Small guide rollers keep a probe centred on a rail. Each roller turns on two sealed 6000 bearings (10 × 26 × 8) on a fixed spindle. The inner rings slide onto 10 mm seats up to a 13 mm shoulder that lies between them, and must not creep outward.

Outside each bearing, 4 mm of the 10 mm seat is left before the cheek of a sheet metal fork. An M6 screw at each end pulls the cheek hard against the spindle's end face. Fill that 4 mm gap. The inner ring's face is about 15 mm across; beyond it are the seal and the turning outer ring. The side load is about 33 N a roller, with knocks, in water and brake dust. Eight per vehicle make 160 a year.

This is a plain ring, 13 mm outside, 11 mm inside and 3.7 mm long, sawn from 304 tube (13 × 1) so that it doesn't rust onto the spindle.

The length matters most. The fork has to clamp the spindle's end faces. A ring longer than 4 mm would keep the cheek off the end face, and the spindle would be held only by way of the ring and the bearing's inner ring. At 3.7 mm there is about 0.3 mm free, and that is also the most an inner ring can creep. The side load itself goes into one of the spindle's shoulders.

At 13 mm outside it stays clear of the seal even when it is off centre. Its loose bore lets it hang 0.5 mm low on the seat, and its edge then reaches 7 mm from the middle, 0.5 mm short of where the inner ring's face ends. A ring 14 mm outside would reach 7.5 mm, with nothing to spare. The 11 mm bore drops over the 10 mm seat without a fit, so no machining is needed after the saw.

CAD program (build123d, mm):

```python
"""Roller spacer."""

from build123d import *

Z = Vector(0, 0, 1)
ROLLER_SPACER = (13, 11, 3.7)


def at(point, way=Z, across=None):
    """A place whose z points along way."""
    return Plane(Vector(point), z_dir=way, x_dir=across).location


def bosses(points, d, way, length, mode=Mode.ADD):
    with Locations(*[at(p, way) for p in points]):
        Cylinder(d / 2, length, align=(Align.CENTER, Align.CENTER, Align.MIN), mode=mode)


def holes(points, d, way, depth):
    if points:
        bosses(points, d, way, depth, Mode.SUBTRACT)


outside, bore, length = ROLLER_SPACER
with BuildPart() as ring:
    bosses([(0, 0)], outside, Z, length)
    holes([(0, 0)], bore, Z, length)

result = ring.part
```
